Each drive wheel of a robotic mower has a centre bolt that needs covering against mud and knocks, yet a caretaker must reach it without special tools; 4,000 covers are needed a year. Measured from the wheel disc's outer face, the bolt head stands 8.6 mm high. Round it is a collar 46.4 mm across and 6 mm high with four barbs, each 8 mm wide, 48 mm across their tips and with undersides 3.1 mm above the face. A raised rim of 64 mm inside diameter surrounds all this, and the tyre's side lies 32 mm out from the face.

A cover that is knocked and pulled off now and then should give rather than crack, so I mould it in TPU. The material also lets the inner bead strip off the core without slides.

The cap is 53 mm across with a 2.5 mm wall. Inside its foot a bead narrows the bore from 48 to 46.6 mm. It stretches by about 3% over the barbs and closes beneath them, while the collar centres it with about 0.1 mm of play a side. A lead-in below the bead starts it by hand.

The roof is 3 mm thick and its underside is 12.5 mm above the disc, clear of the 8.6 mm bolt head. The whole cap is 15.5 mm high, so it stays 16.5 mm inside the tyre's side and a wall can't scrape it off. Its foot widens to 57 mm and rests on the disc.

The part in build123d (millimetres):

```python
"""Hub cap. z runs outward along the axle from the middle of the tyre's tread; the disc's outer face is at z = 3."""

import math
from build123d import *

DISC_FACE_Z = 3
CAP_D = 53
CAP_TOP_Z = 18.5
CAP_WALL = 2.5
CAP_BEAD = 0.7
BARB_Z = (6.1, 9)


def rounded(corners, inset=0.0, least=1.0):
    """The face inside corners (x, y, radius) that run anticlockwise, moved in by inset; no round corner gets tighter than least."""
    ends = []
    for k, (x, y, *radius) in enumerate(corners):
        here = Vector(x, y)
        come, go = (here - Vector(*corners[k - 1][:2])).normalized(), (Vector(*corners[(k + 1) % len(corners)][:2]) - here).normalized()
        turn = math.atan2(come.cross(go).Z, come.dot(go))
        left, inward = math.copysign(1, turn), Vector(-come.Y - go.Y, come.X + go.X)
        here += inward * (inset / (1 + come.dot(go)))
        r = max(radius[0] - left * inset, least) if radius and radius[0] else 0
        reach = r * math.tan(abs(turn) / 2)
        ends.append((here - come * reach, here + inward.normalized() * (left * r * (1 / math.cos(turn / 2) - 1)), here + go * reach, r))
    edges = []
    for k, (start, middle, end, r) in enumerate(ends):
        edges += [Edge.make_three_point_arc(start, middle, end)] if r else []
        edges.append(Edge.make_line(end, ends[(k + 1) % len(ends)][0]))
    return Face(Wire(edges))


def revolved(section, inset=0.0):
    """A section (radius, z) turned about Z."""
    with BuildPart() as body:
        with BuildSketch(Plane.XZ):
            add(rounded(section, inset))
            Rectangle(1000, 1000, align=(Align.MAX, Align.CENTER), mode=Mode.SUBTRACT)
        revolve(axis=Axis.Z)
    return body.part


CAP_BORE_R = CAP_D / 2 - CAP_WALL

r, inner = CAP_D / 2, CAP_BORE_R
bead = [(inner, BARB_Z[0] - 0.05, 0), (inner - CAP_BEAD, BARB_Z[0] - 0.05, 0), (inner - CAP_BEAD, DISC_FACE_Z + 1.6, 0), (inner + 0.3, DISC_FACE_Z, 0)]
with BuildPart() as cap:
    add(revolved([(-5, CAP_TOP_Z - CAP_WALL - 0.5, 0), (inner - 0.3, CAP_TOP_Z - CAP_WALL - 0.5, 1), (inner - 0.02, BARB_Z[0] + 1.5, 0), *bead, (r + 2, DISC_FACE_Z, 0), (r + 1.95, DISC_FACE_Z + 1.2, 0), (r + 0.3, DISC_FACE_Z + 2.4, 1.5),
                  (r - 0.3, CAP_TOP_Z - 1, 1.5), (r - 3.5, CAP_TOP_Z - 1, 0), (r - 4.3, CAP_TOP_Z, 0), (-5, CAP_TOP_Z, 0)]))

result = cap.part
```
